Design the body of a driven wheel for a warehouse robot, between a gearbox's output flange and a polyurethane tyre that is moulded on. The tyre has a bore of 154 mm and is 46 mm wide. From the tyre's inner edge, the flange's end face lies 38 mm outward. The flange is 78 mm across, serves as the pilot, and has six M6 threads on a 63 mm circle. Behind it the gearbox's fixed nose, 90 mm across, reaches 28.5 mm into the wheel from the same edge. A flat cap, 160 mm across, closes the outer face and is held at six points on a 60 mm circle. The wheel carries up to 3,200 N and 80 N m, on dry concrete. The yearly need is 800.

Everything here is round about one axis, so I turn the hub from 6061-T6 bar and drill it in a jig. The rim is primed for the tyre.

It is a cup, open to the inside: a rim 154 mm outside and 140 inside, with a web at the outer end. The 7 mm rim leaves 25 mm round the gearbox's nose. The web is 10 mm thick, and 8 where a recess 2 mm deep takes the 78 mm flange and centres the wheel.

Six countersunk M6 screws go in from outside, so the wheel comes off without touching the gearbox. Their heads sink 3.6 mm, which leaves 4.4 mm of web under them. At 80 N m each screw's share is 80 / (6 × 0.0315) = 423 N. The cap's six M4 threads sit midway between these screws, since the two circles nearly coincide. A 40 mm hole in the middle saves weight.

The part in FreeCAD (millimetres):

```python
"""Wheel hub."""

import math
import FreeCAD as App
import Part
from FreeCAD import Vector

TYRE_IN_D = 154
WHEEL_W = 46
CAP_PCD = 60
CAP_PHASE = 50
HUB_DISC, HUB_IN_D, HUB_PILOT_D, HUB_PCD = 8, 140, 78, 63
CLEAR = {3: 3.4, 4: 4.5, 5: 5.5, 6: 6.6, 8: 9, 10: 11}


def sin(a):
    return math.sin(math.radians(a))


def cos(a):
    return math.cos(math.radians(a))


def polar(r, a, centre=(0, 0)):
    return centre[0] + r * cos(a), centre[1] + r * sin(a)


def circle_of(pcd, count, phase=0):
    return [polar(pcd / 2, phase + k * 360 / count) for k in range(count)]


def turned(*profile):
    """A solid about z from points (r, z)."""
    points = [Vector(r, 0, z) for r, z in profile]
    face = Part.Face(Part.makePolygon(points + points[:1]))
    return face.revolve(Vector(0, 0, 0), Vector(0, 0, 1), 360)


def sunk_d(size):
    return round(2.24 * size + 0.4, 2)


def sunk(size, through):
    """Clearance hole and countersink for ISO 10642, with the head 0.2 under the face."""
    head, hole = sunk_d(size) / 2, CLEAR[size] / 2
    return turned((0, 0), (head, 0), (hole, hole - head), (hole, -through), (0, -through))


def cut_at(shape, tool, places):
    return shape.cut([tool.translated(Vector(x, y, 0)) for x, y in places])


HUB_SCREWS, CAP_SCREWS = circle_of(HUB_PCD, 6, CAP_PHASE + 30), circle_of(CAP_PCD, 6, CAP_PHASE)

seat = WHEEL_W - HUB_DISC
part = turned(
    (0, WHEEL_W),
    (TYRE_IN_D / 2, WHEEL_W),
    (TYRE_IN_D / 2, 0),
    (HUB_IN_D / 2, 0),
    (HUB_IN_D / 2, seat - 2),
    (HUB_PILOT_D / 2 + 0.5, seat - 2),
    (HUB_PILOT_D / 2, seat - 1.5),
    (HUB_PILOT_D / 2, seat),
    (0, seat),
)
part = part.cut(Part.makeCylinder(20, WHEEL_W))
part = cut_at(part, sunk(6, HUB_DISC).translated(Vector(0, 0, WHEEL_W)), HUB_SCREWS)
part = cut_at(part, Part.makeCylinder(4 / 2, WHEEL_W), CAP_SCREWS)

result = part
Part.show(result)
```
